Hair and grit climb the shaft of a robot's floor brush and would get into its gearbox. A ring on the shaft must stop them at the lower end of the bearing.

- Shaft: nylon, 7.7 mm across here, turning at 127 rpm. The ring turns with it.
- It goes on over the shaft's square end, which is 7.1 across its corners.
- The bearing's end face is acetal, 11.3 across. The ring wipes this face.
- The brush's collar begins 3.5 below that face and must not touch the ring.
- Dirt comes up through a round opening of 13 in the housing, on the same axis and below the ring.
- Little drag, and no upkeep.
- Quantity: 120,000 a year.

A rubber lip would seal more tightly, but it costs torque and a mould. Felt catches hair and dust, drags little, and is simply punched from sheet.

The bore is 7.4. It slips over the square's 7.1 corners and then stretches by 0.3 on the 7.7 shaft, so the ring holds itself in place and turns with the shaft.

At 14 across it covers the whole end of the bearing and overlaps the 13 opening below, so nothing has a straight way up past it. It is 2 thick, which leaves 1.5 to the brush's collar.

CAD program (CadQuery, mm):

```python
"""Felt washer. Grips the brush's shaft, wipes the end of its bearing, and keeps hair out of the gears."""

import cadquery as cq

result = cq.Workplane("XY").circle(14 / 2).circle(7.4 / 2).extrude(2)
```
